Struts that carry a drone's landing gear hang from its arms, and two of these parts clamp round each arm to hold them. The arm is a thin-walled laminate tube, 40 mm outside, which must not be drilled here. From the tube's axis, M4 screws run vertically 29 mm to either side, and a strut's flat end, 14 mm wide, bears against the clamp 9.5 mm below the axis. A hard landing pushes up with 142 N at one screw and also twists the strut; in flight the payload pulls down with less. Outdoor use with spray mist. The total is 4,800 a year.

The clamp has to hold by friction on a thin tube, so its bore must fit closely. I mill it from 6061-T6 bar, 10 mm wide, and anodise it. The two 4.5 mm holes are drilled in a jig.

One shape serves above and below the tube. Each half stops 0.5 mm short of the tube's middle, which leaves a 1 mm slit for the screws to close.

The band over the tube is only 2.5 mm thick, to save weight. The ears are far deeper: they reach 9.5 mm from the middle, where the strut's flat lies. Their inner ends follow the tube's side over that height, so when the screws pull, the ears bear on the tube there and the thin band is not left to resist the bending alone. The corners between ears and band are rounded by 3.5 mm.

CAD program (CadQuery, mm):

```python
"""Ring half. Half a strut ring, lying flat: the tube's axis is z. The ears are high, so that their heels bear on the tube."""

import cadquery as cq

TUBE_D = 40
CLEAR = {3: 3.4, 4: 4.5, 5: 5.5}
SPLIT = 0.5
RING_W, RING_T, RING_EAR, RING_HALF, RING_EAR_T = 10, 2.5, 29, 34, 9.5

# Ring and ears, with the corners between them rounded
ring = (
    cq.Workplane("XY")
    .circle(TUBE_D / 2 + RING_T)
    .extrude(RING_W / 2, both=True)
    .union(cq.Workplane("XY").box(2 * RING_HALF, 2 * RING_EAR_T, RING_W))
    .edges("|Z")
    .filter(lambda e: abs(e.Center().x) < RING_HALF - 1 and e.Center().y > 1)
    .fillet(3.5)
)

# The tube's seat
ring = ring.cut(cq.Workplane("XY").circle(TUBE_D / 2).extrude(RING_W, both=True))

# The half above the split
ring = ring.intersect(
    cq.Workplane("XY")
    .box(3 * RING_HALF, RING_HALF, 2 * RING_W, centered=(True, False, True))
    .translate((0, SPLIT, 0))
)

# Screw holes through the ears
ring = ring.cut(
    cq.Workplane("XZ")
    .pushPoints([(-RING_EAR, 0), (RING_EAR, 0)])
    .circle(CLEAR[4] / 2)
    .extrude(-(RING_EAR_T + 3))
)

result = ring
```
